Four lasers and four photodiodes on a transceiver's board face upwards, and this part must couple them to eight fibres that run along the board. From the board's top and the point midway between the two groups, the diodes lie 0.625 to 1.375 mm to each side at 0.25 pitch, with bare chips and bond wires up to 2.0 in front and 2.6 to each side to be covered. The fibres, at the same pitch, end in a 2.5 mm high ferrule, 6.3 to 6.5 wide, with two 0.7 mm holes 4.6 apart; a sprung clip, 8 wide with a 1.0 mm knee radius, presses it on with 7.8 to 11.8 N and needs a hold on the front. The roof is 4.35 above the board, the case reaches 70 °C, and 100,000 a year are needed.

Light has to turn through a right angle, so I mould one clear polycarbonate block with a 45° face. At an index of 1.57 it reflects totally beyond 39.6°, so the face needs no coating. Eight small lenses look down at the diodes and eight look at the fibres, whose axis I set 1.9 mm above the board.

Two pegs, 1.6 mm long, enter the ferrule's holes. One is round, 0.69 mm; the other is cut to a diamond, so it prevents rotation but tolerates a small pitch error. Pegs and lenses must hold 0.003 mm, which demands an optical mould.

The cradle round them is 6.6 mm wide inside. It only leads the ferrule in, since a second tight fit would fight the pegs.

Underneath, a room 0.6 mm high covers chips and wires. A V-groove across the front takes the clip's knee on both flanks, and its closed ends, 8.2 mm apart, hold the clip sideways. The block is 3.2 mm high.

The part in FreeCAD (millimetres):

```python
"""Lens block. Its origin lies on the board, between the two arrays."""

from math import cos, radians, sqrt, tan

import FreeCAD as App
import Part
from FreeCAD import Vector

PLAY = 0.1
DRAFT, CORE_DRAFT = 1, 2.5
ROOM_R = 0.8
FLOOR_R = 0.4
BEAM_Z = 1.9
MT_W = 6.4
MT_H = 2.5
PEG_D = 0.7
PEG_PITCH = 4.6
FIBRE_PITCH = 0.25
FIBRES = [(n - 6.5) * FIBRE_PITCH for n in (1, 2, 3, 4, 9, 10, 11, 12)]
LENS_FRONT, LENS_BACK, LENS_W, LENS_H, LENS_WALL, LENS_ROOM = -5, 2.7, 10, 3.2, 1.1, 0.6
CRADLE_L, CRADLE_W, CRADLE_H, CRADLE_LEDGE, CRADLE_PLAY = 5.5, 8.8, 2, 0.5, 0.1  # clear of the widest MT ferrule of IEC 61754-5
DIE_LENS_R, FIBRE_LENS_R, LENSLET_D, LENS_RECESS = 0.25, 0.3, 0.24, (3.4, 1.2, 0.55)  # for an index of 1.57 at 850 nm
PEG_L, PEG_PLAY, DETENT = 1.6, 0.01, 0.4  # pegs and lenses need an optical mould that holds 0.003
PEG_DIAMOND = (0.56, 0.9)  # diagonals along and across the pegs' pitch
CLIP_T = 0.2
CLIP_R = 0.8
CLIP_W = 8
CLIP_SLOPE = 40


def prism(corners, way):
    """A polygon extruded along a vector."""
    return Part.Face(Part.makePolygon([*corners, corners[0]])).extrude(way)


def pocket(x0, x1, y0, y1, z0, z1, radius=ROOM_R):
    """A drafted core with round corners, open at z0."""
    height = z1 - z0
    lean = height * tan(radians(CORE_DRAFT))
    left, right, near, far = x0 + radius, x1 - radius, y0 + radius, y1 - radius
    along_x = prism(
        [Vector(x0, near, z0), Vector(x1, near, z0), Vector(x1 - lean, near, z1), Vector(x0 + lean, near, z1)],
        Vector(0, far - near, 0),
    )
    along_y = prism(
        [Vector(left, y0, z0), Vector(left, y1, z0), Vector(left, y1 - lean, z1), Vector(left, y0 + lean, z1)],
        Vector(right - left, 0, 0),
    )
    up = Vector(0, 0, 1)
    corners = [
        Part.makeCone(radius, radius - lean, height, Vector(x, y, z0), up, 90).rotated(Vector(x, y, z0), up, turn)
        for x, y, turn in ((right, far, 0), (left, far, 90), (left, near, 180), (right, near, 270))
    ]
    core = along_x.multiFuse([along_y, *corners]).removeSplitter()
    return core.makeFillet(FLOOR_R, [e for e in core.Edges if e.CenterOfMass.z > z1 - 0.001])


def ferrule_channel(length):
    """The room that the ferrule takes in the lens block's cradle, with draft for the slide."""

    def section(x, grow):
        wide = MT_W / 2 + CRADLE_PLAY + grow
        narrow = MT_W / 2 - CRADLE_LEDGE + grow
        bottom, top = -grow, LENS_H + grow
        ledge = BEAM_Z - MT_H / 2 - CRADLE_PLAY - grow
        corners = [
            (-narrow, bottom), (narrow, bottom), (narrow, ledge), (wide, ledge),
            (wide, top), (-wide, top), (-wide, ledge), (-narrow, ledge),
        ]
        return Part.makePolygon([Vector(x, y, z) for y, z in [*corners, corners[0]]])

    ends = [section(LENS_BACK, 0), section(LENS_BACK + length, length * tan(radians(DRAFT / 2)))]
    return Part.makeLoft(ends, True, True)


floor, inner = LENS_ROOM + 1, LENS_W / 2 - LENS_WALL
front = LENS_FRONT + LENS_WALL + DETENT
top_w = LENS_W - 2 * LENS_H * tan(radians(DRAFT))
lens = prism(
    [
        Vector(LENS_FRONT, y, z)
        for y, z in ((-LENS_W / 2, 0), (LENS_W / 2, 0), (top_w / 2, LENS_H), (-top_w / 2, LENS_H))
    ],
    Vector(LENS_BACK - LENS_FRONT, 0, 0),
)

# Two cheeks with ledges lead the ferrule on to the pegs, which alone place it, and catch it if it is tipped
cradle = Part.makeBox(CRADLE_L, CRADLE_W, CRADLE_H, Vector(LENS_BACK, -CRADLE_W / 2, 0))
lens = lens.fuse(cradle).cut(ferrule_channel(CRADLE_L))
lens = lens.cut(pocket(front, LENS_BACK - LENS_WALL, -inner, inner, 0, LENS_ROOM))

# The back of the upper pocket is the 45 degree mirror
well = prism(
    [
        Vector(x, -inner, z)
        for x, z in (
            (front + PLAY, floor), (floor - BEAM_Z, floor), (LENS_H - BEAM_Z, LENS_H), (front, LENS_H)
        )
    ],
    Vector(0, 2 * inner, 0),
)
well = well.makeFillet(0.3, [e for e in well.Edges if e.CenterOfMass.z < LENS_H - 0.001])
lens = lens.cut(well)

# V-groove into which the clip's knee snaps, bearing on both flanks; its closed ends hold the clip sideways
depth = DETENT + (CLIP_R + CLIP_T) * (1 / cos(radians(CLIP_SLOPE)) - 1)
mouth = depth / tan(radians(CLIP_SLOPE))
groove = prism(
    [
        Vector(x, -CLIP_W / 2 - PLAY, z)
        for x, z in ((LENS_FRONT, BEAM_Z - mouth), (LENS_FRONT + depth, BEAM_Z), (LENS_FRONT, BEAM_Z + mouth))
    ],
    Vector(0, CLIP_W + 2 * PLAY, 0),
)
groove = groove.makeFillet(CLIP_R, [max(groove.Edges, key=lambda e: e.CenterOfMass.x)])
lens = lens.cut(groove)

recess_w, recess_h, recess_depth = LENS_RECESS
recess = Part.makeBox(
    recess_depth, recess_w, recess_h,
    Vector(LENS_BACK - recess_depth, -recess_w / 2, BEAM_Z - recess_h / 2),
)
lens = lens.cut(recess)

# One lens over each diode and one before each fibre, both about their focal length away
die_z = LENS_ROOM + sqrt(DIE_LENS_R ** 2 - LENSLET_D ** 2 / 4)
fibre_x = LENS_BACK - recess_depth - sqrt(FIBRE_LENS_R ** 2 - LENSLET_D ** 2 / 4)
for y in FIBRES:
    lens = lens.fuse(Part.makeSphere(DIE_LENS_R, Vector(0, y, die_z)))
    lens = lens.fuse(Part.makeSphere(FIBRE_LENS_R, Vector(fibre_x, y, BEAM_Z), Vector(1, 0, 0)))

# The round peg places the ferrule; the other is a diamond, which keeps it from turning and gives room along the pitch
round_peg = Part.makeCylinder(
    (PEG_D - PEG_PLAY) / 2, PEG_L, Vector(LENS_BACK, -PEG_PITCH / 2, BEAM_Z), Vector(1, 0, 0)
)
round_peg = round_peg.makeChamfer(0.15, [max(round_peg.Edges, key=lambda e: e.CenterOfMass.x)])
along, across = (diagonal / 2 for diagonal in PEG_DIAMOND)
diamond = prism(
    [
        Vector(LENS_BACK, PEG_PITCH / 2 + y, BEAM_Z + z)
        for y, z in ((along, 0), (0, across), (-along, 0), (0, -across))
    ],
    Vector(PEG_L, 0, 0),
)
diamond_peg = round_peg.translated(Vector(0, PEG_PITCH, 0)).common(diamond)

result = lens.fuse(round_peg).fuse(diamond_peg).removeSplitter()
Part.show(result)
```
